At the tail of a small aircraft, a plate carries the metal mount of a pusher motor and must keep its heat from the fuselage, which is plastic and softens near 95 °C. The datum is the motor's shaft line on the fuselage's end face. That face takes M3 screws at ±25 mm, 19 mm up, and at ±11 mm, 14.5 mm down. It is an oval 56 mm wide that spreads into two tail roots above, to about 77 mm. Its opening, a 26 mm circle joined with a 50 × 14 mm slot, is centred on the shaft. Cooling air leaves there, about 700 mm² of it, past three 3.6 mm motor leads; a 21 × 8 mm plug is threaded through. The mount has M3 holes on 36 × 24 mm, centred on the shaft. Thrust is 21 N forward, and the motor loses about 75 W at full power. Sixty plates are needed a year.

Heat decides the material and the shape. PA12 conducts poorly and stands more heat than the fuselage behind it. The mount touches the plate only on four posts, 8 mm across and 4 mm high, and air flows between them. Each post holds its own threaded insert in a blind hole. The plate's screws to the fuselage are separate, so no screw carries the motor's heat into the shell.

The plate is 3 mm thick and follows the outline of the fuselage's end, but for the last 4 mm of each tail root, which is only a thin edge. It is thus 69 mm wide. A lip, 1 mm thick and 6 mm long, laps forward over the top edge between the tail roots.

A thin collar, 2 mm long, enters the fuselage's opening and centres the plate. Inside it, the way through is a 23.6 mm circle joined with a 47.6 × 11.6 mm slot. That leaves about 700 mm² for air beside the leads, and the plug passes.

Powder printing makes posts, collar and lip on opposite sides without supports.

CAD program (CadQuery, mm):

```python
"""Motor plate."""

import math
import cadquery as cq

INSERT_D = 4
INSERT_HOLE = 6
M3_CLEAR = 3.4
POD = [(-356, 44, 100, 23), (-325, 50, 111, 17), (-270, 56, 123, 10), (-200, 59, 129, 3), (-120, 62, 130, 0), (-60, 63, 130, 1),
       (-20, 63, 128, 6), (10, 61, 121, 11), (42, 58, 111, 16), (80, 55, 105, 21), (120, 52, 106, 26), (170, 49, 111, 31),
       (216, 47, 112, 35), (290, 42, 108, 40), (364, 38, 104, 45), (420, 34, 101, 50), (470, 31, 99.5, 54), (520, 29, 99, 56), (578, 28, 98.5, 56)]
MOTOR_Z = 77
OUTLET_D, OUTLET, PILOT = 26, (50, 14), (1, 2)  # all cooling air leaves through the bulkhead, onto the motor's base; wall and length of the plate's pilot in it
MOTOR_PLATE_T, PLATE_SCREWS = 3, [(25, 96), (-25, 96), (11, 62.5), (-11, 62.5)]
PLATE_EARS = [(0, 99.8), (12, 100.1), (22, 102.2), (33, 106.7), (34.5, 102.5), (31, 95), (28.5, 84)]  # x, z along the plate's edge, from the middle of its top outward and down; the shaft is at z = 77
PLATE_LIP = (6, 1)  # long, thick; it laps over the fuselage's top edge
MOUNT_PITCH, MOUNT_LIFT = (36, 24), 4  # the mount stands on four nylon posts, with screws of its own: no metal leads from the motor to the fuselage


def steps(start, end, count):
    return [start + (end - start) * k / count for k in range(count + 1)]


def outlet(inset=0.0):
    """The way out for the air, and the way in for the motor's plug and leads."""
    return (
        cq.Sketch()
        .rect(OUTLET[0] - 2 * inset, OUTLET[1] - 2 * inset)
        .vertices()
        .fillet(2 - inset)
        .reset()
        .circle(OUTLET_D / 2 - inset)
        .clean()
    )


PLATE_HOLES = [(x, MOTOR_Z - z) for x, z in PLATE_SCREWS]
MOUNT_HOLES = [(x * MOUNT_PITCH[0] / 2, y * MOUNT_PITCH[1] / 2) for y in (-1, 1) for x in (1, -1)]


def make_motor_plate():
    """Origin on the shaft, at the fuselage's end face; z points aft, y down."""
    width, crown, belly = POD[-1][1:]
    ears = [(x, MOTOR_Z - z) for x, z in PLATE_EARS]
    left_ears = [(-x, y) for x, y in ears]
    crown_line = left_ears[3:0:-1] + ears[:4]
    lower = [(width * math.cos(a), MOTOR_Z - (crown + belly) / 2 + (crown - belly) / 2 * math.sin(a)) for a in steps(0, math.pi, 8)]
    plate = (
        cq.Workplane("XY")
        .moveTo(*crown_line[0])
        .spline(crown_line[1:], includeCurrent=True)
        .lineTo(*ears[4])
        .spline(ears[5:], includeCurrent=True)
        .spline([*lower, left_ears[-1]], includeCurrent=True)
        .spline([left_ears[5], left_ears[4]], includeCurrent=True)
        .close()
        .extrude(MOTOR_PLATE_T)
    )

    # the posts
    posts = cq.Workplane("XY").pushPoints(MOUNT_HOLES).circle(INSERT_D).extrude(MOTOR_PLATE_T + MOUNT_LIFT)
    pilot = cq.Workplane("XY").placeSketch(outlet(0.2)).extrude(-PILOT[1])
    opening = cq.Workplane("XY").placeSketch(outlet(0.2 + PILOT[0])).extrude(MOTOR_PLATE_T, both=True)
    plate = plate.union(posts).union(pilot).cut(opening)

    plate = (
        plate
        .copyWorkplane(cq.Workplane("XY", origin=(0, 0, MOTOR_PLATE_T)))
        .pushPoints(PLATE_HOLES)
        .hole(M3_CLEAR)
        .copyWorkplane(cq.Workplane("XY", origin=(0, 0, MOTOR_PLATE_T + MOUNT_LIFT)))
        .pushPoints(MOUNT_HOLES)
        .hole(INSERT_D, INSERT_HOLE - 0.5)
    )

    under = [(x * 0.99, y + PLATE_LIP[1]) for x, y in crown_line]
    lip = (
        cq.Workplane("XY")
        .moveTo(*crown_line[0])
        .spline(crown_line[1:], includeCurrent=True)
        .lineTo(*under[-1])
        .spline(under[-2::-1], includeCurrent=True)
        .close()
        .extrude(-PLATE_LIP[0])
    )
    return plate.union(lip)


result = make_motor_plate()
```
